Fingertip for a two-jaw air gripper that loads a lathe.
- Datum: the jaw's end face. The jaw is 16 mm wide and 12 mm thick, and its outer side has M5 threads 8 and 26 mm behind the end, for M5 × 12 screws.
- The jaw's outer side travels between 34 and 52 mm from the gripper's centre.
- Grips round parts of Ø90 and Ø68, up to 1 kg, on the gripper's centre with their axis along the jaw. They must be centred and held square. The Ø90 part is a cast tee: its branch starts 14.4 mm from the gripped end and reaches out in front of one finger's tip.
- At least 18 mm of grip length, beginning 14 mm in front of the jaw's end. A pusher's plate takes up the space before that.
- Jaw force: 135 N, 147 at most.
- Rough cast skins, coolant.
- 800 a year.

A vee along the finger centres both diameters and holds them square. Its sides slope by 14°, so a Ø90 part touches 45 × sin 14° = 10.9 mm from the middle, inside the 26 mm width. At 17° it would touch beyond the edge. The slope slides a part to the middle only while friction stays under tan 14° = 0.25. A dry cast skin can exceed that and stick off centre, so the vees must be wet with coolant when they take a blank. The jaws then stand at 47.4 mm for Ø90 and 36.0 for Ø68, within their travel.

The finger lies on the jaw's outer side, 10 mm thick, and steps 4 mm inward past the jaw's end. The vee runs through the 34 mm beyond it, with a flared tip; a Ø68 part fills the outer 20 mm. The Ø90 tee misses the 18 mm. With its branch in front of a tip it must enter only 13 mm, of which 12 bear: that keeps its branch 1.4 mm off the tip, and its end 7 mm off the pusher's plate. Were it gripped against the plate, the tip would run 5.6 mm into the branch. So the tees must stand in the tray with the branch a quarter turn from the fingers. It then reaches 39.6 mm to either side, clear of the fingers at 43.4, and the tee can go up to the plate, where 19 mm bear. The tray's rails must be set wider for that: they stand 49 mm from the tee's axis, and the branch reaches 67.5.

The M5 heads are sunk 5 mm. Beside a counterbore 16 mm of width remains: 147 N × 42 mm over 267 mm³ gives 23 MPa.

Aluminium would carry that, but cast skins would wear the vee. Hence 42CrMo4, milled from flat bar in three set-ups and nickel plated against coolant. Friction at 0.15 holds 42 N, against 10 N of weight.

The part in CadQuery (millimetres):

```python
"""Finger. x runs along the jaw, whose end face lies at x = 118; z = 0 is the jaw's outer side, and z points away from the workpiece."""

import math
import cadquery as cq

CLEAR = {2: 2.4, 3: 3.4, 4: 4.5, 5: 5.5, 6: 6.6, 8: 9, 10: 11, 12: 13.5}  # ISO 273 medium
JAW_TOP = 118
FINGER_FROM, FINGER_TO, FINGER_W, FINGER_T, FINGER_REBATE, FINGER_CORNER, FINGER_SCREWS = 80, 152, 26, 14, 4, 2, (92, 110)
VEE_ANGLE, VEE_APEX, VEE_ROOT_R, VEE_LEAD_IN = 14, 1, 8, 1  # before rounding, the apex lies so far inward of the jaw's outer side


def finger_vee():
    """Along the finger: it centres a round workpiece and holds it square"""
    side = FINGER_W / 2 + 4
    edge = -VEE_APEX - side * math.tan(math.radians(VEE_ANGLE))
    apex = (0, -VEE_APEX)
    vee = (
        cq.Sketch()
        .polygon([apex, (-side, edge), (-side, -FINGER_T), (side, -FINGER_T), (side, edge), apex])
        .vertices(">Y")
        .fillet(VEE_ROOT_R)
        .reset()
    )
    return cq.Workplane("YZ", origin=(FINGER_TO - VEE_LEAD_IN, 0, 0)).placeSketch(vee)


rebate = cq.Workplane("XY", origin=(FINGER_FROM, 0, -FINGER_REBATE)).box(
    JAW_TOP - FINGER_FROM, FINGER_W, FINGER_REBATE, centered=(False, True, False)
)

finger = (
    cq.Workplane("XY", origin=(FINGER_FROM, 0, -FINGER_REBATE))
    .box(FINGER_TO - FINGER_FROM, FINGER_W, FINGER_T, centered=(False, True, False))
    .edges("|Z")
    .fillet(FINGER_CORNER)
    .cut(rebate)
    .cut(finger_vee().extrude(-(FINGER_TO - JAW_TOP)))
    .cut(finger_vee().extrude(VEE_LEAD_IN, taper=-45))
)

finger = (
    finger.copyWorkplane(cq.Workplane("XY", origin=(0, 0, FINGER_T - FINGER_REBATE)))
    .pushPoints([(x, 0) for x in FINGER_SCREWS])
    .cboreHole(CLEAR[5], 10, 5)
)

result = finger
```
